On each arm of a drone, supply leads rise out of the arm and enter a motor controller. Their connectors need a cover that comes off for service.

Interfaces, in mm. x runs outward along the arm from the inner end of a flat seat, 46 wide; z = 0 is the seat's top.
- Leads emerge from a slot 16 wide, from x = 4 to 44.
- The controller's end face is at x = 50, and the leads go into it.
- Two lugs stand on the seat at x = 12, each 9 long and 11 high, with outer faces at y = ±19.8. Each has a pilot hole for a 2.9 mm tapping screw, from the side, at z = 7.

It sees rain and rotor wash, but no load. 320 are needed each year.

The cover is a small box, open below and toward the controller, so the leads pass straight across. It is 49 mm long, which leaves 1 mm to the controller, and 44 mm wide, inside the edge of the seat.

With 2 mm walls the inside is 40 mm wide, so the skirt slips over the two lugs with 0.2 mm a side and is located by them. One 3.4 mm hole in each side, at x = 12 and 7 mm up, takes the tapping screw. Two screws free the cover, with nothing to unclip. A total height of 16 mm leaves 14 mm for the connectors.

The inner end has 5 mm corners, and the top edges are rounded by 2 mm. PA12 is tough enough for repeated removal. It is printed, since parts this small pack many to a build and need no tool, and stays unpainted.

The model, in CadQuery:

```python
"""Lead cover."""

import cadquery as cq

CLEAR = {3: 3.4, 4: 4.5, 5: 5.5, 6: 6.6}  # ISO 273 medium
SKIN = 2
ESC_S = 903
SIDE_SCREW_UP = 7
COVER_L, COVER_W, COVER_H, COVER_SCREW_S = 49, 44, 16, 865
COVER_S = ESC_S - COVER_L - 1


def across(x, z, d, y=0.0, length=200.0):
    """A round cutter along y, with its middle at (x, y, z)."""
    return cq.Workplane("XZ", origin=(x, y, z)).circle(d / 2).extrude(length / 2, both=True)


cavity = (
    cq.Workplane("XY")
    .box(2 * COVER_L, COVER_W - 2 * SKIN, COVER_H - SKIN, centered=(False, True, False))
    .edges("|Z")
    .fillet(3)
    .translate((SKIN, 0, 0))
)

cover = (
    cq.Workplane("XY")
    .box(COVER_L, COVER_W, COVER_H, centered=(False, True, False))
    .edges("|Z and <X")
    .fillet(5)
    .faces(">Z")
    .edges("not >X")
    .fillet(2)
    .cut(cavity)
    .cut(across(COVER_SCREW_S - COVER_S, SIDE_SCREW_UP, CLEAR[3]))
)

result = cover
```
